The front castor of our deck robot moves up and down on two upright posts, 6 mm up and 2 mm down. You are designing the piece that joins the castor to the posts' ball bushes.

Measure from the castor's swivel axis. The castor has a 40 x 40 mm top plate with four clearance holes for M4 on a 30 mm square, and it bolts on from below. The posts stand 48 mm to either side. Each carries a flanged ball bush of 19 mm diameter. Its 40 mm flange also lies below, with four M4 screws on a 29 mm circle, at 45° to the line of the posts. The bushes must stay parallel, or they bind.

The castor normally presses with 25 N at most. When the nose drops in an emergency stop, reckon with 100 N. There is room for 160 x 60 mm. Yearly need: 1,000.

A flat plate does this job, since castor and bushes all bolt to the same face. Their flanges square themselves on it, which keeps the two bushes parallel.

I cut it by laser from 6 mm 6061-T6 and finish the holes in a jig. The two 19 mm holes are bored to H7, 96 mm apart. The twelve M4 threads get 6 mm of length, so no nuts are needed above, where the springs stand.

The outline is 140 x 44 mm with 16 mm corners. It covers the bush flanges, which reach 68 mm from the middle.

A 20 mm hole over the swivel makes the middle the weakest section. 100 N there gives 50 x 48 = 2,400 N mm. On 24 mm of width and 6 mm of thickness that is 17 MPa, so the threads set the thickness, not bending.

The part in FreeCAD (millimetres):

```python
"""Sprung plate."""

import math
import FreeCAD as App
import Part
from FreeCAD import Vector

CASTOR_HOLES = 30
CASTOR_PLATE = (120, 44, 6)
SPRUNG_PLATE_L = 140
POST_X = 48
BUSH_D = 19
BUSH_PCD = 29


def polar(r, degrees):
    return Vector(r * math.cos(math.radians(degrees)), r * math.sin(math.radians(degrees)), 0)


BUSH_SCREWS = [polar(BUSH_PCD / 2, angle) for angle in range(45, 360, 90)]


def castor_carrier(length, post_hole):
    width, thickness = CASTOR_PLATE[1:]
    plate = Part.makeBox(length, width, thickness, Vector(-length / 2, -width / 2, 0))
    corners = [e for e in plate.Edges if e.BoundBox.ZLength > thickness / 2]
    plate = plate.makeFillet(16, corners)

    holes = [Part.makeCylinder(post_hole / 2, thickness, Vector(x, 0, 0)) for x in (-POST_X, POST_X)]
    for x in (-CASTOR_HOLES / 2, CASTOR_HOLES / 2):
        for y in (-CASTOR_HOLES / 2, CASTOR_HOLES / 2):
            holes.append(Part.makeCylinder(2, thickness, Vector(x, y, 0)))
    holes.append(Part.makeCylinder(10, thickness))
    return plate.cut(holes)


plate = castor_carrier(SPRUNG_PLATE_L, BUSH_D)  # 19 H7 for the ball bushes
plate = plate.cut([
    Part.makeCylinder(2, CASTOR_PLATE[2], Vector(x, 0, 0) + screw)
    for x in (-POST_X, POST_X)
    for screw in BUSH_SCREWS
])

result = plate
Part.show(result)
```
